- Fixed half of a hand-tightened coupling that joins a drone's arm to its body. Four per craft, 400 a year.
- Datum: the end of the body's stub; z runs outwards along the axis.
- Stub: plastic, bored 43.5 mm and 26 deep, with four M3 screws coming in radially at z = -15.
- Carbon tube: 40 mm outside, 38 inside, running inwards from z = -34.
- Arm's plug: 35.92 mm, reaching in to z = -26, with an O-ring at z = -1. From z = 5 out it is 36.92. Its flange seats at z = 14. A 5 mm pin at the top, at z = 8, stands out to radius 21 and must end without play.
- Ring nut: M45 x 1.5 from z = 7.5 to 14, plain beyond, braked by an O-ring of 42.5 x 1.5.
- Connector insert: 35.8 mm, resting at z = -30, with a 19.4 mm boss behind. Two M2.5 screws on a 25 mm circle, reached from the mouth.
- Load: 60 N across the axis at z = 290, or 30 N there, 249 mm to one side. Rain.

Everything here is round and must share one axis, so I turn it from 6061 tube. Bore, seating face and thread are cut in one chucking, then the piece is anodised.

The tail slips 26 mm into the carbon tube at 37.8 mm, with 0.1 mm for glue. Bored to 35, it has 1,405 mm³; 60 N × 324 mm gives 14 MPa, so it can be this thin. The body is 43.3 mm in the stub, with threads for the radial screws.

The key slot is 9 mm deep from the face, and its flanks taper by 7 degrees. As the nut draws the flange home, both flanks close on the pin and take out the play. A plain slot edge would cut the plug's O-ring, so the mouth is widened to 37 mm as far as the slot reaches, and the ring seals deeper, in the 36 mm bore.

A groove behind the thread holds the nut's brake ring. A floor with a 20 mm hole carries the connector, which comes out by the mouth.

CAD program (CadQuery, mm):

```python
"""Socket."""

import math
import cadquery as cq

BOND = 0.1  # glue gap
TUBE_BORE = 38
TUBE_SEAT_D = TUBE_BORE - 2 * BOND
STUB_END = 310
STUB_SEAT_D = 43.5
STUB_SCREW_X = 295
SLEEVE_SCREW_ANGLES = (45, 135, 225, 315)
PILOT_D = 36
LAND_D, LAND_FROM = 37, 4.5  # the wider mouth lets the O-ring pass the key slot uncut
COLLAR_THREAD = 45
SOCKET_BACK, SOCKET_SHOULDER, SOCKET_STEP, SOCKET_FACE = -60, -34, -22, 14  # the spar is bonded on the tail behind the shoulder
SOCKET_BACK_D, SOCKET_TAIL_BORE = 42, 35
SOCKET_FLOOR, SOCKET_FLOOR_BORE, INSERT_SCREW_CIRCLE = -30, 20, 25  # the socket's insert stands on this floor, and comes out by the mouth
SOCKET_RELIEF = (2, 5)
SOCKET_RELIEF_D = 42.9
KEY_D = 5
KEY_Z = 8
KEY_SLOT_L = 9
KEY_TAPER, KEY_GRIP, KEY_FLARE = 7, 0.01, 1  # the collar draws the key tight between the slot's tapered flanks
LEAD_IN = 0.5
INSIDE_R = 1.6


SOCKET_D = STUB_SEAT_D - 2 * BOND
SOCKET_OUTSIDE = [(TUBE_SEAT_D - 2 * LEAD_IN, SOCKET_BACK), (TUBE_SEAT_D, SOCKET_BACK + LEAD_IN), (TUBE_SEAT_D, SOCKET_SHOULDER), (SOCKET_BACK_D, SOCKET_SHOULDER),
                  (SOCKET_BACK_D, SOCKET_STEP - 2), (SOCKET_D, SOCKET_STEP), (SOCKET_D, 0), (COLLAR_THREAD, 0),
                  (COLLAR_THREAD, SOCKET_RELIEF[0]), (SOCKET_RELIEF_D, SOCKET_RELIEF[0]), (SOCKET_RELIEF_D, SOCKET_RELIEF[1]), (COLLAR_THREAD, SOCKET_RELIEF[1]), (COLLAR_THREAD, SOCKET_FACE - 1), (COLLAR_THREAD - 2, SOCKET_FACE)]
SOCKET_INSIDE = [(LAND_D + 2 * LEAD_IN, SOCKET_FACE), (LAND_D, SOCKET_FACE - LEAD_IN), (LAND_D, LAND_FROM - LEAD_IN), (PILOT_D, LAND_FROM - 2), (PILOT_D, SOCKET_FLOOR), (SOCKET_FLOOR_BORE, SOCKET_FLOOR),
                 (SOCKET_FLOOR_BORE, SOCKET_SHOULDER), (SOCKET_TAIL_BORE, SOCKET_SHOULDER), (SOCKET_TAIL_BORE, SOCKET_BACK + LEAD_IN), (SOCKET_TAIL_BORE + 2 * LEAD_IN, SOCKET_BACK)]


def sleeve(outside, inside):
    outline = [(d / 2, z) for d, z in outside + inside]
    return cq.Workplane("XZ").polyline(outline).close().revolve(360, (0, 0, 0), (0, 1, 0))


def key_slot():
    """Across the socket's wall. Both flanks touch the key where the flange seats."""
    slope = math.radians(KEY_TAPER)
    half = lambda z: (KEY_D / 2 - KEY_GRIP) / math.cos(slope) + (z - KEY_Z) * math.tan(slope)
    floor, flare = SOCKET_FACE - KEY_SLOT_L, SOCKET_FACE - KEY_FLARE
    flank = [(half(floor), floor), (half(flare), flare), (half(flare) + KEY_FLARE + 3, SOCKET_FACE + 3)]
    return (
        cq.Workplane("YZ")
        .polyline([(-y, z) for y, z in flank] + flank[::-1])
        .close()
        .extrude(COLLAR_THREAD)
        .edges("|X")
        .edges("<Z")
        .fillet(INSIDE_R)
    )


socket = sleeve(SOCKET_OUTSIDE, SOCKET_INSIDE).cut(key_slot())

screw_hole = cq.Workplane("YZ", origin=(0, 0, STUB_SCREW_X - STUB_END)).circle(3 / 2).extrude(SOCKET_D)
for angle in SLEEVE_SCREW_ANGLES:
    socket = socket.cut(screw_hole.rotate((0, 0, 0), (0, 0, 1), angle))

insert_taps = (
    cq.Workplane("XY", origin=(0, 0, SOCKET_SHOULDER))
    .polarArray(INSERT_SCREW_CIRCLE / 2, 45, 360, 2)
    .circle(2.5 / 2)
    .extrude(SOCKET_FLOOR - SOCKET_SHOULDER + 1)
)
socket = socket.cut(insert_taps)

result = socket
```
